Under the driven end of a brush head, a gap of 22 mm between end plate and glass must be closed against spray, also while the head tips up by 12 degrees and the gap's front corner, 80 mm ahead of the roller's axis, rises 51 mm. Taking the roller's axis as datum, level with the glass and 62 mm above it, M4 threads in the end plate's outer face lie at 16 mm back and 46 up, 32 forward and 41 up, and 76 forward and 35 up. A 10 mm thick drive plate lies on the same face: its nose is 33 mm in radius round the axis, and behind that it fills the space from 38 mm above the axis to 32 mm below. Outdoors in sun and water; 300 a year.

Nothing rigid can follow a gap that grows by 51 mm, so the seal is limp: 2 mm EPDM sheet, cut flat by laser and bent only by the glass.

Its length comes from the tipped head. The sheet is 171 mm high, about 55 mm more than the drop from its top edge to the glass. In normal running that surplus lies outward on the panel in a soft bend. With the head fully up, the front corner still just touches.

It is 160 mm long, from 72 mm behind the axis to 88 mm ahead, and its foot is cut level with the glass and not with the leaning head.

The drive plate takes up the same face, so the flap is notched round it: an arc of 34.5 mm, which leaves 1.5 mm, and behind the axis a cut-out up from 34.5 mm below it. A tongue above the plate takes the first of three screws, in 4.5 mm holes.

The model, in FreeCAD:

```python
"""Drive flap."""

import math
import FreeCAD as App
import Part
from FreeCAD import Vector

PIVOT_Z = 72
HEAD_TILT = 10
HEAD_HALF = 600
RUBBER_T = 2
FLOOR_GAP = 0.5
BRUSH_AT = (157, 18)
DRIVE_NOSE = 33
DRIVE_FLAP_HOLES = [(-16, 46), (32, 41), (76, 35)]
DRIVE_FLAP = (-72, 88, 54)
FLAP_OUT = 66
FLAP_BEND = 20
CLEAR = {3: 3.4, 4: 4.5, 5: 5.5, 6: 6.6, 8: 9}


def polar(length, angle, start=(0, 0)):
    return (start[0] + length * math.cos(math.radians(angle)), start[1] + length * math.sin(math.radians(angle)))


BRUSH_Z = PIVOT_Z + polar(math.hypot(*BRUSH_AT), math.degrees(math.atan2(BRUSH_AT[1], BRUSH_AT[0])) - HEAD_TILT)[1]


def make_drive_flap():
    """Flat rubber that is notched round the drive plate and longer than the drop, drawn as the glass bends it outward; level with the glass."""
    (back, front, top), foot = DRIVE_FLAP, FLOOR_GAP - BRUSH_Z
    notch = DRIVE_NOSE + 1.5

    # Section of the bent sheet, on the back end
    outer = FLAP_BEND + RUBBER_T
    bend = (HEAD_HALF + outer, foot + outer)

    def at(x, z):
        return Vector(x, back, z)

    a = at(HEAD_HALF, top)
    b = at(HEAD_HALF, bend[1])
    c = at(bend[0], foot)
    d = at(HEAD_HALF + FLAP_OUT, foot)
    e = at(HEAD_HALF + FLAP_OUT, foot + RUBBER_T)
    f = at(bend[0], foot + RUBBER_T)
    g = at(HEAD_HALF + RUBBER_T, bend[1])
    h = at(HEAD_HALF + RUBBER_T, top)
    section = Part.Wire([
        Part.makeLine(a, b),
        Part.Arc(b, at(*polar(outer, 225, bend)), c).toShape(),
        Part.makeLine(c, d),
        Part.makeLine(d, e),
        Part.makeLine(e, f),
        Part.Arc(f, at(*polar(FLAP_BEND, 225, bend)), g).toShape(),
        Part.makeLine(g, h),
        Part.makeLine(h, a),
    ])
    flap = Part.Face(section).extrude(Vector(0, front - back, 0))

    # Notch round the drive plate, open to the top and the back
    corners = [polar(notch, 90 - HEAD_TILT), (-28, 40), (-28, top), (back, top), (back, -notch), (0, -notch)]
    points = [Vector(HEAD_HALF, y, z) for y, z in corners]
    edges = [Part.makeLine(p, q) for p, q in zip(points, points[1:])]
    edges.append(Part.Arc(points[-1], Vector(HEAD_HALF, notch, 0), points[0]).toShape())
    cuts = [Part.Face(Part.Wire(edges)).extrude(Vector(RUBBER_T, 0, 0))]

    for y, z in DRIVE_FLAP_HOLES:
        cuts.append(Part.makeCylinder(CLEAR[4] / 2, RUBBER_T, Vector(HEAD_HALF, y, z), Vector(1, 0, 0)))
    return flap.cut(cuts).removeSplitter()


result = make_drive_flap()
Part.show(result)
```
